The thrust plate of an axial piston pump swings through 15 degrees on two of these pins, which go in from outside once the plate is in the case and must come out again for service. Measured inward from the flat face of a 68 mm boss on the housing, a 35 mm bore runs to 23 mm, the plate's side lies at 28 mm, its 20 mm composite bush reaches from 29 to 44 mm, and a rotating barrel passes at 45 mm; outward there is 23 mm of room. The bush loads the pin with up to 16.6 kN across its axis, the case holds mineral oil at up to 1 bar and 60 °C, and 3,000 pins are needed a year.

The load acts beyond the end of the housing bore, so pin, spigot and flange are one piece, turned from C45. The pin is hardened and ground where it runs in the bush.

It ends 1 mm short of the barrel. About 14 mm of it bears in the bush, at 16.6 kN / (20 x 14 mm) = 59 MPa. Bending where its 1.2 mm fillet starts is 16.6 kN x 7 mm / 782 mm³ = 150 MPa.

The 34.97 mm spigot passes this load straight into the housing. But the load acts about 13 mm beyond the end of the bore, and so tips the pin with 16.6 kN x 13 mm = 216 N m. As the spigot has 0.03 mm of play, the 64 mm flange and its three M5 screws must take this, besides the case pressure, 0.1 MPa x 962 mm² = 96 N. The flange starts to lift at one side when the moment shifts the clamping force more than about 10 mm off the axis. With screws of class 8.8, tightened to 6 kN each, that would happen at 3 x 6 kN x 10 mm = 180 N m, which is too little. So the screws must be of class 10.9, tightened to 9 kN each; they keep the flange shut up to 3 x 9 kN x 10 mm = 270 N m. The spigot's shoulder stops 0.25 mm short of the plate's side, so the plate can swing freely.

An O-ring in a groove on the spigot keeps the oil in. The M6 thread in the outer face takes an extractor, as the flange lies flat on the boss and offers no grip.

The part in CadQuery (millimetres):

```python
"""Trunnion."""

import math
import cadquery as cq

BOSS_Y = 92
CORD_GROOVE_W = 4.1
CORD_GROOVE_DEPTH = 2.5
BUSH_BORE = 20
BUSH_L = 15
BUSH_SINK = 1
PLAY = 0.03
COUNTERSINK = 0.5
TRUNNION_D = 64
TRUNNION_T = 7
TRUNNION_PCD = 47
SPIGOT_D = 35
PIN_FILLET = 1.2
YOKE_W = 64
COARSE = {4: 0.7, 5: 0.8, 6: 1, 8: 1.25, 10: 1.5, 12: 1.75}
CLEARANCE = {4: 4.5, 5: 5.5, 12: 13.5}

TRUNNION_REACH = BOSS_Y - YOKE_W - 0.25
TRUNNION_GROOVE = -4 - CORD_GROOVE_W

# From the pin's end to the flange's outer face; z = 0 lies on the boss.
pin = (BUSH_BORE - PLAY) / 2
spigot = (SPIGOT_D - PLAY) / 2
end = YOKE_W - BUSH_SINK - BUSH_L - BOSS_Y
shoulder = -TRUNNION_REACH
bend = PIN_FILLET * (1 - math.sqrt(0.5))

trunnion = (
    cq.Workplane("XZ")
    .moveTo(0, end)
    .lineTo(pin - 1, end)
    .lineTo(pin, end + 1)
    .lineTo(pin, shoulder - PIN_FILLET)
    .threePointArc((pin + bend, shoulder - bend), (pin + PIN_FILLET, shoulder))
    .lineTo(spigot - 1, shoulder)
    .lineTo(spigot, shoulder + 2)
    # cord groove
    .lineTo(spigot, TRUNNION_GROOVE)
    .lineTo(spigot - CORD_GROOVE_DEPTH, TRUNNION_GROOVE)
    .lineTo(spigot - CORD_GROOVE_DEPTH, TRUNNION_GROOVE + CORD_GROOVE_W)
    .lineTo(spigot, TRUNNION_GROOVE + CORD_GROOVE_W)
    # flange
    .lineTo(spigot, 0)
    .lineTo(TRUNNION_D / 2, 0)
    .lineTo(TRUNNION_D / 2, TRUNNION_T - 0.6)
    .lineTo(TRUNNION_D / 2 - 0.6, TRUNNION_T)
    .lineTo(0, TRUNNION_T)
    .close()
    .revolve(360, (0, 0, 0), (0, 1, 0))
)

trunnion = (
    trunnion.faces(">Z")
    .workplane(origin=(0, 0, 0))
    .polarArray(TRUNNION_PCD / 2, 60, 360, 3)
    .hole(CLEARANCE[5])
)

# M6 for an extractor: the thread, and its core hole two pitches deeper
trunnion = (
    trunnion.faces(">Z")
    .workplane(origin=(0, 0, 0))
    .cskHole(6, 6 + 2 * COUNTERSINK, 90, depth=10)
    .faces(">Z")
    .workplane(origin=(0, 0, 0))
    .hole(6 - COARSE[6], 10 + 2 * COARSE[6])
)

result = trunnion
```
